The rear face of a small drive needs printed legends for its sockets. This label carries them. Positions are from the face's centre, x right, y up.

- Face: flat aluminium, 28 mm square, edges broken 0.3 mm, corners cut 1.2 mm.
- Openings to keep free:
  - two bus sockets, x below -7.8, y from -8.2 to 8.2;
  - supply socket, x above 8, y from -7.5 to 7.5;
  - USB, x from -10 to -0.6, y from -13 to -9.4;
  - screw recess, x below -9.3, y above 9.3;
  - screw and light recess, x above 4.5, y below -9.3.
- Legends must sit beside the sockets, on one piece.
- Plugs rub past it; dry air, up to about 80 C.
- 2,000 a year.

One self-adhesive sheet of polyester, 0.1 mm thick, takes the print and resists rubbing and warmth. A steel-rule die is cheap and accurate enough if the outline keeps off every edge.

- The main field runs from x = -7.1 to 7.2, 0.7 to 0.8 mm clear of the sockets on both sides.
- Above the supply socket it widens to x = 13, from y = 8.3 up, which gives room for that socket's legend.
- At the bottom it stops at y = -8.9, above the USB opening. A tab from x = -0.3 to 4.1 runs down between USB and the light's recess, with 0.3 and 0.4 mm to spare.
- The outer edges stay at least 0.5 mm inside the face's edge break, so no edge hangs over to be lifted.
- Corners are rounded by 0.5 mm or more, so they peel less easily and the rule can be bent to them.

The model, in CadQuery:

```python
"""Face overlay."""

import cadquery as cq

OVERLAY_T = 0.1


def overlay_outline():
    left, right, top, shoulder, inner, foot, tab = -7.1, 13, 13.2, 8.3, 7.2, -8.9, (-0.3, 4.1)
    return [(left, foot, 0.5), (tab[0], foot, 2), (tab[0], -top, 0.5), (tab[1], -top, 0.5), (tab[1], foot, 2.4), (inner, foot, 0.5),
            (inner, shoulder, 0.8), (right, shoulder, 0.5), (right, top, 1.6), (left, top, 0.5)]


corners = overlay_outline()
overlay = cq.Workplane("XY").polyline([(x, y) for x, y, _ in corners]).close().extrude(OVERLAY_T)
for x, y, r in corners:
    overlay = overlay.edges(cq.selectors.NearestToPointSelector((x, y, OVERLAY_T / 2))).fillet(r)

result = overlay
```
